Requirements for the plate that carries one bay's door mechanism in a delivery robot, so that it can be built and tested on the bench. Coordinates are (rearward, right) from the robot's centre, in mm.

- It lies flat on a bay plate, held by M4 screws at (-70, ±132) and (96, -20). The bay plate has clearance holes under the other screws: 10 mm for the motor bridge, 5.5 mm for the latch, 4.5 mm for buffers, solenoid and switches.
- Pivot pins with 7 mm spigots: (-120, ±75), (-135, ±115), (-60, ±30).
- Latch screws M4: (-135, 0), (100, 0).
- Motor bridge, M4: (120.5, 44.5), (120.5, -31.5).
- Buffers and solenoid, M3: (-110.4, 111.3), (-116.5, 135.4), (36, -34), (61, -34).
- Switches, M2: (-119.5, -106.3), (-113.4, -113.5), (-112.2, -137.2), (-114.3, -128).
- The belt pulls pivot and motor together with 131 N, 15.5 above the plate.
- It props the goods liner, whose underside is 27 up at x = -175 and rises 1 degree rearward, and the liner's sill, 24.3 up at x = -166.
- 4,000 a year.

Pivots, latch and motor must keep their spacing when the mechanism leaves the bench, so one plate holds them all. It is 3.04 mm galvanised steel, laser-cut.

The outline is a T: a crossbar 294 mm wide under the links and a stem 94 mm wide back to the motor. Two windows save weight. Beside the stem's window 64 mm of width remains. The belt's pull, 17 mm above mid-thickness, bends it to 131 x 17 / (64 x 3.04² / 6) = 23 MPa, which is low for this steel.

The pivot holes are countersunk underneath, so that the riveted heads finish flush and the plate lies flat. Latch, buffer, solenoid and switch holes are tapped directly. The motor bridge gets clinch nuts, since its screws are loosened to tension the belt. These nuts stand 2 mm out underneath, in the bay plate's 10 mm holes.

Two folded tabs do the propping. A 94 mm rail, cut at 1 degree along its top, bears the liner's floor, and a 20 mm nose stands under the middle of the sill.

The part in CadQuery (millimetres):

```python
"""Drive plate. Carries a bay's pivots, latch and motor. Its upturned rail props the liner's floor, and its nose the sill."""

from math import acos, asin, atan2, cos, degrees, hypot, pi, radians, sin, sqrt, tan
import cadquery as cq

SIDES = (1, -1)
PLATE = 3.04
CLEAR = {2: 2.4, 2.5: 2.9, 3: 3.4, 4: 4.5, 5: 5.5, 6: 6.6, 10: 10.5}
CLINCH = {3: 4.2, 4: 5.4, 5: 6.4}
DRAFT = 0.6
SLOPE = tan(radians(DRAFT))
MOUTH_X = -175
LINER_DRAFT = 1
LINER_UNDER = 27
BAY_SILL_Z = (24.4, 47)
APRON_X = 22
NOSE_X = 9
NOSE_W = 20
DRIVEN_PIVOT, DRIVEN_L, DRIVEN_ANGLE = (-120, 75), 80, 225
GUIDE_PIVOT, GUIDE_L, GUIDE_ANGLE = (-135, 115), 50, 230
DOOR_SWING = 92
LINK_W = 15
SPIGOT_D = 7
RIVET_HEAD_D = 9.4
MODULE = 1.5
SECTOR_TEETH = 60
SECTOR_EDGE = 10
SECTOR_EDGE_ANGLE = 50
TRANSFER_TEETH = 40
TRANSFER_R, MESH_CENTRES = MODULE * TRANSFER_TEETH / 2, MODULE * (SECTOR_TEETH + TRANSFER_TEETH) / 2
MESH_ANGLE = degrees(asin((TRANSFER_R - DRIVEN_PIVOT[1]) / MESH_CENTRES))
TRANSFER_PIVOT = (DRIVEN_PIVOT[0] + MESH_CENTRES * cos(radians(MESH_ANGLE)), TRANSFER_R)
BELT_PITCH = 3
BELT_L = 630
PULLEY_TEETH = (48, 16)
PITCH_R = [n * BELT_PITCH / (2 * pi) for n in PULLEY_TEETH]
BELT_SPAN = (BELT_L - pi * sum(PITCH_R)) / 2
BELT_CENTRES = (BELT_SPAN + sqrt(BELT_SPAN**2 - 2 * (PITCH_R[0] - PITCH_R[1]) ** 2)) / 2
MOTOR_Y = 14
BELT_ANGLE = degrees(asin((MOTOR_Y - DRIVEN_PIVOT[1]) / BELT_CENTRES))
MOTOR_X = DRIVEN_PIVOT[0] + BELT_CENTRES * cos(radians(BELT_ANGLE))
MOUNT_SCREW = (19, 38)
MOUNT_SHIFT = -7.5  # middle of the mount from the motor's shaft
DRIVE_SCREWS = ((-70, 132), (-70, -132), (96, -20))
LATCH_GUIDES = ((-135, 0), (100, 0))
SOLENOID_AT = (30, -20)
SOLENOID_HOLES = ((6, -14), (31, -14))
BUFFER_D = 12
BUFFER_REACH = (34, 24)
SWITCH_HOLES = ((-4.75, -10.7), (4.75, -10.7))
SWITCH_REACH = (29, 22)
SWITCH_PRESS = 0.95


def polar(centre, radius, angle):
    return (centre[0] + radius * cos(radians(angle)), centre[1] + radius * sin(radians(angle)))


def both_sides(*points):
    """The points, each with its mirror image across the middle plane."""
    return [(p[0], side * p[1], *p[2:]) for p in points for side in SIDES]


def turned(centre, angle, point):
    """The place of a point given in a frame at the centre, turned by the angle."""
    return polar(polar(centre, point[0], angle), point[1], angle + 90)


def tab(t, width, height, root=1):
    """A flange whose outer face lies on x = 0, bent at an inside radius of one thickness. It reaches up to z = height."""
    return (
        cq.Workplane("XZ")
        .moveTo(-2 * t - root, 0)
        .lineTo(-2 * t, 0)
        .tangentArcPoint((0, 2 * t), relative=False)
        .lineTo(0, height)
        .lineTo(-t, height)
        .lineTo(-t, 2 * t)
        .tangentArcPoint((-2 * t, t), relative=False)
        .lineTo(-2 * t - root, t)
        .close()
        .extrude(width / 2, both=True)
    )


def shifted(at, points):
    return [(at[0] + x, at[1] + y) for x, y in points]


def rounded(at, length, width, r):
    """A piece of the plate's thickness with rounded corners, centred on the point."""
    return cq.Workplane("XY").center(*at).rect(length, width).extrude(PLATE).edges("|Z").fillet(r)


DRIVEN_PIN = polar(DRIVEN_PIVOT, DRIVEN_L, DRIVEN_ANGLE)
GUIDE_PIN = polar(GUIDE_PIVOT, GUIDE_L, GUIDE_ANGLE)
MOUNT_SCREWS = [(MOTOR_X - MOUNT_SCREW[0], MOTOR_Y + MOUNT_SHIFT + side * MOUNT_SCREW[1]) for side in SIDES]


def guide_angle(swing):
    """The guide link's angle when the driven link has swung so far."""
    x, y = polar(DRIVEN_PIVOT, DRIVEN_L, DRIVEN_ANGLE - swing)
    dx, dy = x - GUIDE_PIVOT[0], y - GUIDE_PIVOT[1]
    span, reach = hypot(GUIDE_PIN[0] - DRIVEN_PIN[0], GUIDE_PIN[1] - DRIVEN_PIN[1]), hypot(dx, dy)
    return degrees(atan2(dy, dx) - acos((GUIDE_L**2 + reach**2 - span**2) / (2 * GUIDE_L * reach)))


GUIDE_OPEN = guide_angle(DOOR_SWING)
BUFFERS = [
    turned(DRIVEN_PIVOT, SECTOR_EDGE_ANGLE, (BUFFER_REACH[0], SECTOR_EDGE + BUFFER_D / 2)),
    turned(GUIDE_PIVOT, GUIDE_OPEN, (BUFFER_REACH[1], -(LINK_W + BUFFER_D) / 2)),
]
SWITCHES = [
    ((DRIVEN_PIVOT[0], -DRIVEN_PIVOT[1]), -SECTOR_EDGE_ANGLE, (SWITCH_REACH[0], SWITCH_PRESS - SECTOR_EDGE)),
    ((GUIDE_PIVOT[0], -GUIDE_PIVOT[1]), 180 - GUIDE_OPEN, (-SWITCH_REACH[1], SWITCH_PRESS - LINK_W / 2)),
]
SWITCH_SCREWS = [turned(pivot, angle, p) for pivot, angle, at in SWITCHES for p in shifted(at, SWITCH_HOLES)]
SOLENOID_SCREWS = shifted(SOLENOID_AT, SOLENOID_HOLES)


def liner_floor(x):
    """The height of a liner's drafted underside above its drive plate."""
    return LINER_UNDER + (x - MOUTH_X) * tan(radians(LINER_DRAFT))


plate = (
    rounded((-100, 0), 96, 294, 8)
    .union(rounded((49, MOTOR_Y + MOUNT_SHIFT), 222, 94, 8))
    .cut(rounded((-100, 0), 56, 100, 10))
    .cut(rounded((49 - 35, MOTOR_Y + MOUNT_SHIFT + 12), 120, 30, 10))
)
plate = (
    plate.faces(">Z")
    .workplane(origin=(0, 0, 0))
    .pushPoints(DRIVE_SCREWS)
    .hole(CLEAR[4])
    .pushPoints(MOUNT_SCREWS)
    .hole(CLINCH[4])
    .pushPoints(LATCH_GUIDES)
    .hole(4)
    .pushPoints(BUFFERS + SOLENOID_SCREWS)
    .hole(3)
    .pushPoints(SWITCH_SCREWS)
    .hole(2)
)
plate = (
    plate.faces("<Z")
    .workplane(origin=(0, 0, 0))
    .pushPoints(both_sides(DRIVEN_PIVOT, GUIDE_PIVOT, TRANSFER_PIVOT))
    .cskHole(SPIGOT_D, RIVET_HEAD_D, 90)
)

lean = tan(radians(LINER_DRAFT))
liner = (
    cq.Workplane(cq.Plane(origin=(0, 0, PLATE + liner_floor(0)), xDir=(1, 0, lean), normal=(-lean, 0, 1)))
    .rect(400, 400)
    .extrude(2 * LINER_UNDER)
)
rail = tab(PLATE, 94, 2 * LINER_UNDER, root=2).rotate((0, 0, 0), (0, 0, 1), -90).translate((20, -48, 0)).cut(liner)
nose = (
    tab(PLATE, NOSE_W, PLATE + BAY_SILL_Z[0] - APRON_X * SLOPE, root=13)
    .rotate((0, 0, 0), (0, 0, 1), 180)
    .translate((MOUTH_X + NOSE_X, 0, 0))
)

result = plate.union(rail).union(nose)
```
